- Back half of a converter's housing; hangs on a DIN rail or screws to a plate.
- Datum: centre of back face; X right, Y up, Z forward, mm.
- Rail: 34.7 to 35.3 wide, flanges 1 thick; upper edge Y 17.65, flange fronts Z 5.2. Must tilt on.
- Plate: M4 at (17.8, 45) and (-17.8, -45).
- Latch slide below: body 16.2 wide, runners 20 wide with backs at Z 2; stops upward at Y -38.8, downward after 3.4 by a barb 2.2 wide, at Y -27.1, Z 2.2 to 2.9.
- On the slide: noses that hold the rail's lower edge by 2.5; two lugs, 1.2 thick at X ±9.4 and up to Z 8, which enter from below and carry the springs' upper ends; two arms with pegs 1.7 across at (±3.75, -25.6), Z 1.9 to 3.6, to be spread over the last 0.5 of the travel.
- Two return springs, 4 across: X ±9.4, Z 6, lower ends Y -38.8.
- Board: 50.2 x 77, underside Z 10; USB socket 12 wide at the lower end, X 0.
- Cover: 55 x 81.8 outside, 53.2 x 80 inside its skirt; four M2.5 screws at (±20.5, ±35.5), tips Z 2.1, opened 20 times.
- Loads: 69 N off the rail at either edge; 50 N on the downward stop.
- 55 °C, UL 94 V-0; 20,000 yearly.

The case needs stiffness, a V-0 rating and undercuts for rail and slide, at a volume that pays for a mould. I choose PC-ABS V-0, injection moulded with 2 mm walls and 1 degree of draft.

The undercuts are a fixed lip and two slide guides. Windows in the floor let the core form them, so the mould opens straight. The lip is 29 mm wide and reaches 2.75 mm; 69 N at its tip gives 9 MPa. Its inner face slopes 12 degrees for tilting on; a steep wedge at the root locates the rail.

The guides are 1.8 mm thick and end at Y -38.8, where they stop the slide. A slotted post catches the barb. Pockets hold the springs.

Twenty openings call for metal threads, so the 7 mm bosses take brass inserts from the back, and the screws pull them deeper. A tongue locates the cover. Two 3 mm ears carry the M4 holes. These are round and 4.5 mm across, which leaves 0.25 mm all round the screws; flats 1.9 mm from the centres would leave 0.1 mm too little room.

CAD program (FreeCAD, mm):

```python
"""Rear case."""

import FreeCAD as App
import Part
from FreeCAD import Vector
from math import radians, tan

WIDTH, LENGTH, CORNER, EDGE, BLEND, BREAK = 55, 81.8, 2.5, 1, 0.4, 0.25
WALL = 2
DRAFT = 1
SHUT_OFF = 3
SEAM = 10
TONGUE_T = 0.9
TONGUE_H = 1.4
EAR_X, EAR_Y, EAR_W, EAR_HOLE = 17.8, 45, 10, 4.5
DIMPLE_W, DIMPLE_L, DIMPLE_Y = 6, 1.8, 41
EAR_T, DIMPLE_DEEP = 3, 0.5
RAIL_W, FLANGE_T, SEAT_W = 35, 1, 35.5
LIP_W, LIP_R, LIP_Y = 29, 1.2, 15
SEAT_DEEP, LIP_T, LIP_SLOPE = 5.2, 2.1, 12  # the upper ear clears the panel while the case is tilted on
SEAT_LEAD = 5  # the lower wall leans, so that the widest rail, 35.3, swings in at a small tilt
RAIL_TOP, LIP_WEDGE = 17.65, 67  # the rail's upper edge stops on a wedge at the lip's root, which presses it on the floor
OVERLAP, GRIP = 2.5, 0.35  # the noses' hold on the rail, and how far the rail keeps the slide off its stop
NOSE_Y = RAIL_TOP - RAIL_W + OVERLAP + GRIP
CHANNEL_W, GROOVE_W, GUIDE_R = 16.8, 20.8, 1.2
POST_TOP, POST_L, POST_W, POST_SLOPE, POST_R = -27.3, 5, 5, 17, 2.2
POST_SLOT_W, POST_SLOT_L = 3, 3.2
GUIDE_T = 1.8
POST_H = 3
SLIDE_R = 0.7
RUNNER_W = 20
SLIDE_T = 3.5
PLAY = 0.2
SHOULDER_AT = 24.3
GUIDE_END = NOSE_Y - SHOULDER_AT  # where the shoulders stop
SPRING_D = 4
SPRING_X, SPRING_Z, POCKET_W, POCKET_L = (CHANNEL_W + GROOVE_W) / 4, 6, 4.5, 13
LUG_T = RUNNER_W - 2 * SPRING_X
SCREW_X, SCREW_Y = 20.5, 35.5
INSERT_D = 4
INSERT_SINK = 1.5
INSERT_HOLE = 3.6
INSERT_DEEP = 7.5
SCREW_HOLE = 3.1
BOSS_D = 7
SCREWS = [(x, y) for y in (SCREW_Y, -SCREW_Y) for x in (SCREW_X, -SCREW_X)]

ORIGIN, UP = Vector(0, 0, 0), Vector(0, 0, 1)
UPPER, LOWER = (1,), (-1,)  # the corners of a block that are rounded


def outline(w, l, z, at, r, corners):
    """A rectangle at height z, rounded at the given corners."""
    arcs, ends = [], []
    for i, (sx, sy) in enumerate(((1, 1), (-1, 1), (-1, -1), (1, -1))):
        if r and sy in corners:
            centre = Vector(at[0] + sx * (w / 2 - r), at[1] + sy * (l / 2 - r), z)
            arc = Part.makeCircle(r, centre, UP, 90 * i, 90 * i + 90)
            arcs.append(arc)
            ends.append((arc.Vertexes[0].Point, arc.Vertexes[-1].Point))
        else:
            corner = Vector(at[0] + sx * w / 2, at[1] + sy * l / 2, z)
            arcs.append(None)
            ends.append((corner, corner))
    edges = []
    for i in range(4):
        if arcs[i]:
            edges.append(arcs[i])
        edges.append(Part.makeLine(ends[i][1], ends[(i + 1) % 4][0]))
    return Part.Wire(edges)


def block(w, l, z0, z1, at=(0, 0), r=0, angle=DRAFT, corners=UPPER + LOWER):
    """A drafted block, w x l at z0."""
    spread = abs(z1 - z0) * tan(radians(angle))
    start = outline(w, l, z0, at, r, corners)
    end = outline(w - 2 * spread, l - 2 * spread, z1, at, r - spread if r else 0, corners)
    return Part.makeLoft([start, end], True, True)


def tab(r, l, z0, z1):
    """A drafted tab, with a round end of radius r about the origin and a tail of length l at z0."""
    spread = abs(z1 - z0) * tan(radians(DRAFT))
    wires = []
    for z, inset in ((z0, 0), (z1, spread)):
        x, y = r - inset, inset - l
        wires.append(
            Part.Wire(
                [
                    Part.makeLine(Vector(-x, y, z), Vector(x, y, z)),
                    Part.makeLine(Vector(x, y, z), Vector(x, 0, z)),
                    Part.makeCircle(x, Vector(0, 0, z), UP, 0, 180),
                    Part.makeLine(Vector(-x, 0, z), Vector(-x, y, z)),
                ]
            )
        )
    return Part.makeLoft(wires, True, True)


def edges_at(shape, z):
    """The edges of a shape that lie at height z."""
    return [e for e in shape.Edges if abs(e.CenterOfMass.z - z) < 1e-4]


def case_room(wall):
    """The inside of the rear case, which steps over the rail seat and the channel."""
    top = SEAT_DEEP + wall
    y = (SEAT_W + 2 * wall + LENGTH) / 2
    step = Part.makeBox(2 * WIDTH, 2 * LENGTH, top, Vector(-WIDTH, -LENGTH, 0))
    step = step.cut(block(3 * WIDTH, LENGTH, top, 0, (0, y)))
    for side in (1, -1):
        x = side * (GROOVE_W + EDGE + 2 * wall + WIDTH) / 2
        step = step.cut(block(WIDTH, LENGTH, top, 0, (x, -y), r=EDGE))
    room = block(WIDTH - 2 * wall, LENGTH - 2 * wall, SEAM, wall, r=EDGE).cut(step).removeSplitter()
    return room.makeFillet(wall / 4, edges_at(room, wall))


def lip_windows():
    """Openings in the floor behind the rail lip and the channel's two guides, with a pocket for each spring."""
    windows = block(
        LIP_W, SEAT_W / 2 - LIP_Y, WALL, SEAM, (0, (SEAT_W / 2 + LIP_Y) / 2), r=LIP_R, angle=-SHUT_OFF, corners=LOWER
    )
    for y, z, slope in ((LIP_Y, LIP_T, LIP_SLOPE), (RAIL_TOP, SEAT_DEEP - FLANGE_T, LIP_WEDGE)):
        below = Part.makeBox(2 * WIDTH, 4 * SEAM, SEAM, Vector(-WIDTH, -2 * SEAM, -SEAM))
        below = below.rotated(ORIGIN, Vector(1, 0, 0), slope).translated(Vector(0, y, z))
        windows = windows.cut(below)
    pocket = WALL + (POCKET_L - LENGTH) / 2
    slot_end = BLEND - SEAT_W / 2
    for side in (1, -1):
        slot = block(
            (GROOVE_W - CHANNEL_W) / 2,
            slot_end - GUIDE_END,
            GUIDE_T,
            SEAM,
            (side * SPRING_X, (slot_end + GUIDE_END) / 2),
            r=SLIDE_R,
            angle=-SHUT_OFF,
            corners=UPPER,
        )
        windows = (
            windows.fuse(slot)
            .fuse(block(POCKET_W, POCKET_L, SEAM, SEAT_DEEP, (side * SPRING_X, pocket)))
            .fuse(block(POCKET_W / 2, POCKET_L, SEAM, SLIDE_T, (side * (SPRING_X + POCKET_W / 4), pocket)))
        )
    return windows.removeSplitter()


def ear_reliefs():
    """Room for the screw head in front of each ear."""
    y = LENGTH / 2 - SEAM * tan(radians(DRAFT)) + EAR_W / 2
    relief = block(EAR_W + EDGE, EAR_W, EAR_T, SEAM, (EAR_X, y), angle=-SHUT_OFF)
    return relief.fuse(relief.rotated(ORIGIN, UP, 180))


case = block(WIDTH, LENGTH, SEAM, 0, r=CORNER)

# Ears, blended into the end walls
ear = tab(EAR_W / 2, EAR_W, EAR_T, 0).translated(Vector(EAR_X, EAR_Y, 0))
for turn in (0, 180):
    case = case.fuse(ear.rotated(ORIGIN, UP, turn))
case = case.removeSplitter()
roots = [
    e for e in case.Edges if abs(e.CenterOfMass.z - EAR_T / 2) < 1 and abs(e.CenterOfMass.y) < LENGTH / 2
]
case = case.makeFillet(BLEND, roots)
case = case.makeFillet(EDGE, edges_at(case, 0))

# Rail seat with its fixed lip, and the slide's channel
seat = Part.makeBox(2 * WIDTH, 2 * LENGTH, SEAT_DEEP, Vector(-WIDTH, -LENGTH, 0))
seat = seat.cut(block(3 * WIDTH, LENGTH, SEAT_DEEP, 0, (0, (SEAT_W + LENGTH) / 2)))
seat = seat.cut(block(LIP_W, SEAT_W - 2 * LIP_Y, SEAT_DEEP, 0, (0, SEAT_W / 2), r=LIP_R))
for side in (1, -1):
    guide = block(
        WIDTH,
        -SEAT_W / 2 - GUIDE_END,
        SEAT_DEEP,
        0,
        (side * (CHANNEL_W + WIDTH) / 2, (GUIDE_END - SEAT_W / 2) / 2),
        r=GUIDE_R,
        corners=LOWER,
    )
    beside = block(WIDTH, LENGTH, SEAT_DEEP, 0, (side * (GROOVE_W + WIDTH) / 2, POST_TOP - LENGTH / 2))
    seat = seat.cut(guide).cut(beside)
case = case.cut(seat.removeSplitter()).removeSplitter()
case = case.cut(block(2 * WIDTH, SEAT_W / 2, SEAT_DEEP, 0, (0, -SEAT_W / 4), angle=-SEAT_LEAD)).removeSplitter()


def at_mouth(edge):
    """Whether an edge is an upright corner where the channel meets the rail seat."""
    at = edge.CenterOfMass
    return abs(at.x) < GROOVE_W / 2 and abs(at.y + SEAT_W / 2) < 1 and 1 < at.z < SEAT_DEEP - 1


case = case.makeFillet(GUIDE_R, [e for e in case.Edges if at_mouth(e)])


def at_seat(edge):
    """Whether an edge of the underside borders the rail seat or the channel."""
    at = edge.CenterOfMass
    return at.y < SEAT_W / 2 + BLEND and (at.y > -SEAT_W / 2 - 2 * BLEND or abs(at.x) < GROOVE_W / 2 + BLEND)


case = case.makeFillet(BLEND, [e for e in edges_at(case, 0) if at_seat(e)])

# Inside, windows and reliefs
for hollow in (case_room(WALL), lip_windows(), ear_reliefs()):
    case = case.cut(hollow).removeSplitter()

# Notches in the end wall that let the slide's lugs in; the springs bridge them
for x in (SPRING_X, -SPRING_X):
    case = case.cut(
        block(LUG_T + 2 * PLAY, 2 * WALL, SPRING_Z + SPRING_D / 2 + PLAY, SEAT_DEEP, (x, -LENGTH / 2), angle=-DRAFT)
    )
case = case.removeSplitter()

# Post, whose flanks spread the slide's arms and whose slot stops its barb
post_end = POST_TOP - POST_L
foot = POST_W / 2 + POST_L * tan(radians(POST_SLOPE))
post = Part.Face(
    Part.makePolygon(
        [
            Vector(-foot, post_end, SEAT_DEEP),
            Vector(foot, post_end, SEAT_DEEP),
            Vector(POST_W / 2, POST_TOP, SEAT_DEEP),
            Vector(-POST_W / 2, POST_TOP, SEAT_DEEP),
            Vector(-foot, post_end, SEAT_DEEP),
        ]
    )
).extrude(Vector(0, 0, -POST_H))
for y, r in ((POST_TOP, BLEND), (post_end, POST_R)):
    uprights = edges_at(post, SEAT_DEEP - POST_H / 2)
    post = post.makeFillet(r, [e for e in uprights if abs(e.CenterOfMass.y - y) < 1e-4])
case = case.fuse(post).removeSplitter()


def at_post(edge):
    """Whether an edge runs round the root or the top of the post."""
    at = edge.CenterOfMass
    return (
        abs(at.x) < POST_W
        and post_end - BREAK < at.y < POST_TOP + BREAK
        and min(abs(at.z - SEAT_DEEP), abs(at.z - SEAT_DEEP + POST_H)) < BREAK
    )


case = case.makeFillet(BREAK, [e for e in case.Edges if at_post(e)])
case = case.cut(
    block(POST_SLOT_W, 2 * POST_SLOT_L, SEAT_DEEP, SEAT_DEEP - POST_H, (0, POST_TOP), r=BLEND, angle=0)
).removeSplitter()

# Tongue that locates the cover, with a gap at the USB port
tongue_top = SEAM + TONGUE_H
tongue = (
    block(
        WIDTH - 2 * (WALL - TONGUE_T),
        LENGTH - 2 * (WALL - TONGUE_T),
        SEAM,
        tongue_top,
        r=EDGE + TONGUE_T,
        angle=0,
    )
    .cut(block(WIDTH - 2 * WALL, LENGTH - 2 * WALL, SEAM, tongue_top, r=EDGE, angle=0))
    .cut(block(GROOVE_W + 2 * WALL, LENGTH, SEAM, tongue_top, (0, -LENGTH / 2), angle=0))
)
case = case.fuse(tongue).removeSplitter()

# Bosses, joined to the end walls
boss_h = SEAM - WALL / 2
spread = boss_h * tan(radians(DRAFT))
boss_r = BOSS_D / 2 + spread
boss_end = SCREW_Y - (LENGTH - WALL) / 2 - spread
boss = tab(boss_r, -boss_end, WALL / 2, SEAM)
for x, y in SCREWS:
    case = case.fuse(boss.rotated(ORIGIN, UP, 180 if y > 0 else 0).translated(Vector(x, y, 0)))
case = case.removeSplitter()

# Seats of the inserts: a mouth that centres them, and a hole whose wall melts round the knurl
insert_r = INSERT_HOLE / 2 + INSERT_DEEP * tan(radians(DRAFT / 2))
for x, y in SCREWS:
    at = Vector(x, y, 0)
    case = (
        case.cut(Part.makeCone(insert_r, INSERT_HOLE / 2, INSERT_DEEP, at))
        .cut(Part.makeCylinder(INSERT_D / 2, INSERT_SINK, at))
        .cut(Part.makeCylinder(SCREW_HOLE / 2, SEAM, at))
    )

# Holes for M4 and dimples in the ears
hole = Part.makeCylinder(EAR_HOLE / 2, EAR_T, Vector(EAR_X, EAR_Y, 0))
dimple_r = DIMPLE_L / 2
dimple_x = DIMPLE_W / 2 - dimple_r
dimple = Part.Face(
    Part.Wire(
        [
            Part.makeLine(Vector(-dimple_x, -dimple_r, 0), Vector(dimple_x, -dimple_r, 0)),
            Part.makeCircle(dimple_r, Vector(dimple_x, 0, 0), UP, -90, 90),
            Part.makeLine(Vector(dimple_x, dimple_r, 0), Vector(-dimple_x, dimple_r, 0)),
            Part.makeCircle(dimple_r, Vector(-dimple_x, 0, 0), UP, 90, 270),
        ]
    )
).extrude(Vector(0, 0, DIMPLE_DEEP))
dimple = dimple.makeFillet(BLEND, edges_at(dimple, DIMPLE_DEEP)).translated(Vector(EAR_X, DIMPLE_Y, 0))
for turn in (0, 180):
    case = case.cut(hole.rotated(ORIGIN, UP, turn)).cut(dimple.rotated(ORIGIN, UP, turn))

result = case.removeSplitter()
Part.show(result)
```
